A carriage runs along a beam and needs something under it that meets the end stops and trips the limit switches. One per machine, 20 a year.

Datum: the carriage's underside, midway between its two fixing holes. The beam's top is 50 mm below. The carriage is 19 mm thick, and these 9 mm holes are 40 mm apart across the travel.

At each end of travel:
- a rubber buffer, 20 mm across, its axis 34 mm down and 15 mm to one side, its face 27 mm along the travel; it should be met 7 mm later
- a hard stop, 10 mm across flats, at the same height and 32 mm to that side, its face 32 mm along the travel
- an inductive switch facing up, its face 41 mm down, its middle 15 mm to the other side and 24 mm along the travel, with 2 mm range

The sides swap at the far end. The drive can push 6,300 N into a stop.

One block can do both jobs if it is steel, which the switches sense. I saw it from 40 mm square bar, 80 mm long, in S235.

- Hanging 40 mm down, it passes 1 mm over the switches, half their range.
- At 40 mm along the travel, its faces are 20 mm from the middle, so the buffer is met after 7 mm.
- The hard stop's corner reaches 37.8 mm to the side. A half length of 40 covers it at both ends, so the block is symmetrical.

The stop pushes 34 mm below the carriage: 6,300 x 34 = 214 N m. The block tips about its edge, 20 mm from the screws, so they share 10.7 kN, about 5.4 each. The stop also pushes 32 mm off the middle, which puts up to 8.2 kN of shear on the nearer screw. M8 of class 10.9 carries both. The two threads are blind and 14 mm deep, and M8 x 30 screws reach 11 mm into them. After sawing only the drilling and tapping remain.

The model, in FreeCAD:

```python
"""Striker."""

import FreeCAD as App
import Part
from FreeCAD import Vector

DOWN = Vector(0, 0, -1)
PITCH = {3: 0.5, 4: 0.7, 5: 0.8, 6: 1, 8: 1.25, 10: 1.5, 12: 1.75, 16: 2, 20: 2.5, 24: 3}


def both(v):
    return (-v, v)


STRIKER = (40, 80, 40)
STRIKER_SCREWS = both(20)


def drill(shape, points, way, d, depth):
    return shape.cut([Part.makeCylinder(d / 2, depth, p, way) for p in points])


def tap(shape, points, way, m, depth):
    """Blind tapped holes, drilled three pitches deeper than their thread."""
    shape = drill(shape, points, way, m, depth)
    return drill(shape, points, way, round(m - PITCH[m], 1), depth + 3 * PITCH[m])


striker = Part.makeBox(*STRIKER, Vector(-STRIKER[0] / 2, -STRIKER[1] / 2, -STRIKER[2]))
striker = tap(striker, [Vector(0, y, 0) for y in STRIKER_SCREWS], DOWN, 8, 14)

result = striker
Part.show(result)
```
